**Background:** as a contactor's armature closes, it must also lift the slider of an auxiliary switch beside it. An arm on the armature does this.

**Requirements**, measured from the armature's centreline toward the switch:
- The armature's underside is flat out to 43 mm. It has two M6 threads, at 25 mm and at −10 mm.
- The slider's foot is 13 mm square, centred at 98 mm. It rests on top of the arm.
- During the 15° swing the foot's centre moves from 8 to 11 mm off the line of the threads, on the hinge's side.
- The slider pushes down with up to 48 N: 28 N from its own spring and 2 × 10 N from the contacts.
- The arm may give 1 mm at most, since the contacts have 3.2 mm of overtravel.
- One million strokes, in dusty air.
- 1,000 pieces a year.

A flat plate is enough, because the slider's foot reaches down to the armature's underside. I laser-cut it from 3 mm S235, tumble it and zinc-plate it, with no bends.

- **Stress:** the slider pulls the arm away from the armature, so the lever runs back to the first bolt: 98 − 25 = 73 mm. At that hole it is 48 × 73 / ((40 − 6.6) × 3² / 6) = 70 MPa, modest for a million strokes.
- **Deflection:** 48 × 73² × (73 + 35) / (3 × 210,000 × 90) = 0.5 mm, half of what is allowed. At 2 mm thickness it would be over three times as much.
- **Width, 40 mm:** the foot's edge reaches 11 + 6.5 = 17.5 mm from the bolt line, inside the plate's 20 mm.
- **Length:** the plate ends at 118 mm, so the foot stays on it in spite of the 16 mm corner radii.

The part in CadQuery (millimetres):

```python
"""Striker. Y = 0 is the armature's centreline, with the switch toward -Y; the top face, z = 0, lies against the armature's underside."""

import cadquery as cq

CLEAR = {3: 3.4, 5: 5.5, 6: 6.6, 8: 9, 10: 11, 16: 17.5}  # ISO 273 clearance holes
STRIKER_W = 40
STRIKER_T = 3
STRIKER_Y = (-118, 22)
STRIKER_BOLTS = (-25, 10)

result = (
    cq.Workplane("XY")
    .box(STRIKER_W, STRIKER_Y[1] - STRIKER_Y[0], STRIKER_T, centered=(True, False, False))
    .translate((0, STRIKER_Y[0], -STRIKER_T))
    .edges("|Z and <Y")
    .fillet(16)
    .edges("|Z and >Y")
    .fillet(3)
    .cut(
        cq.Workplane("XY")
        .pushPoints([(0, y) for y in STRIKER_BOLTS])
        .circle(CLEAR[6] / 2)
        .extrude(-STRIKER_T)
    )
)
```
